- Purpose: holds a draw nut captive in a chuck's plunger and passes the nut's pull of 43 kN to it.
- Datum: the plunger's flat seat, facing rearward, inside a skirt bored 135 mm.
- Plunger threads: six M8 on 117 mm, 15° either side of 60°, 180° and 300°.
- Draw nut: barrel 94 mm; its 102 mm flange bears on this part at the datum, with a 1.2 mm fillet in the corner. It must turn freely.
- The nut's twelve dimples lie 7.5 mm behind the datum. A 4.5 mm ball, its spring and an M6 set screw must be housed here to click into them.
- Jaw hooks, 35 mm wide, at 0°, 120° and 240°, come to 52.7 mm from the axis.
- At full stroke the spindle's nose is 17 mm behind the datum.
- It must be able to pass rearward through a 135.5 mm hole.
- 2,000 needed each year.

The hooks leave little ring at three places, so I put the strength between them. Flats at 52 mm from the axis clear the hooks by 0.7 mm and leave a band about 5 mm wide beside the nut. That band would bend if the flange pressed on it, so the front face is cut back 0.5 mm over a 40 mm width there. The flange then bears only near the screws.

Each M8's share of the pull is 43 / 6 = 7.2 kN. But the flange presses 17.2 mm inside the ring's outer edge and the screws sit only 8.4 mm inside it, so the ring pries on that edge: at worst a screw carries 7.2 × 17.2 / 8.4 = 14.7 kN, or 400 MPa. Screws of class 12.9, tightened to about 25 kN, hold that and keep the ring on its seat. The ring is 15 mm thick: heads sunk 8.5 mm leave 6.5 mm under them, and the spindle's nose stays 2 mm away.

It is turned from heat-treated 42CrMo4 tube, then milled, drilled and tapped. The bore is 94.2 mm, with a chamfer for the nut's fillet. One radial hole at 60° holds ball, spring and set screw; the plunger's skirt closes its outer end, so the screw can't fly out.

The part in CadQuery (millimetres):

```python
"""Retaining ring, drawn about the chuck's axis Z with its front up: the datum is at z = -61, the ring's rear at z = -76."""

from math import cos, radians, sin
import cadquery as cq

JAW_ANGLES = (0, 120, 240)
GAP_ANGLES = (60, 180, 300)
PAIR_ANGLES = tuple(gap + side for gap in GAP_ANGLES for side in (-15, 15))
ROOM = 0.5  # a side, where faces only pass each other
EDGE = 0.5
TAP_DRILL = {4: 3.3, 6: 5, 8: 6.8, 10: 8.5, 12: 10.2}
RING_D, RING_T, RING_SEAT = 135, 15, -61  # passes through the 135.5 mm hole
RING_FLAT = 52  # room for the hooks
RING_RELIEF_W = 40  # the nut's flange bears only near the screws
RING_CIRCLE = 117
M8_HOLE, M8_CBORE, M8_SINK = 9, 14, 8.5
THROUGH_D = 75
NUT_D = 94
FLANGE_R = 1.2
NUT_PLAY, BARREL_PLAY = 0.3, 0.2  # against the quenched plunger, and in the turned ring
DETENT_Z = RING_SEAT - RING_T / 2
DETENT_SCREW = 6
DETENT_TAP = 9


def on_circle(d, angles):
    """Points on a bolt circle."""
    return [(d / 2 * cos(radians(a)), d / 2 * sin(radians(a))) for a in angles]


def radial(r, angle, z):
    """A plane that faces outward."""
    x, y = cos(radians(angle)), sin(radians(angle))
    return cq.Plane(origin=(r * x, r * y, z), xDir=(0, 0, 1), normal=(x, y, 0))


def turned(outline):
    """A piece turned about Z from (diameter, z) corners."""
    return (
        cq.Workplane("XZ")
        .polyline([(d / 2, z) for d, z in outline])
        .close()
        .revolve(360, (0, 0), (0, 1))
    )


RING_OUT, RING_IN, RING_REAR = RING_D - NUT_PLAY, NUT_D + BARREL_PLAY, RING_SEAT - RING_T

ring = turned([
    (RING_IN + 2 * FLANGE_R, RING_SEAT), (RING_IN, RING_SEAT - FLANGE_R), (RING_IN, RING_REAR + EDGE),
    (RING_IN + 2 * EDGE, RING_REAR), (RING_OUT - 2 * EDGE, RING_REAR), (RING_OUT, RING_REAR + EDGE),
    (RING_OUT, RING_SEAT - EDGE), (RING_OUT - 2 * EDGE, RING_SEAT),
])

relief = cq.Workplane("XY", origin=(0, 0, RING_SEAT - ROOM)).box(
    RING_D, RING_RELIEF_W, ROOM, centered=(False, True, False)
)
flat = cq.Workplane("XY", origin=(RING_FLAT, 0, RING_REAR)).box(
    RING_D, RING_D, RING_T, centered=(False, True, False)
)
for angle in JAW_ANGLES:
    ring = ring.cut(relief.rotate((0, 0, 0), (0, 0, 1), angle))
    ring = ring.cut(flat.rotate((0, 0, 0), (0, 0, 1), angle))

ring = (
    ring.faces("<Z")
    .workplane(origin=(0, 0, 0))
    .pushPoints(on_circle(RING_CIRCLE, PAIR_ANGLES))
    .cboreHole(M8_HOLE, M8_CBORE, M8_SINK)
)

ring = (
    ring.copyWorkplane(cq.Workplane(radial(RING_D / 2, GAP_ANGLES[0], DETENT_Z)))
    .pushPoints([(0, 0)])
    .cboreHole(TAP_DRILL[DETENT_SCREW], DETENT_SCREW, DETENT_TAP, depth=RING_D / 2 - THROUGH_D / 2)
)

result = ring
```
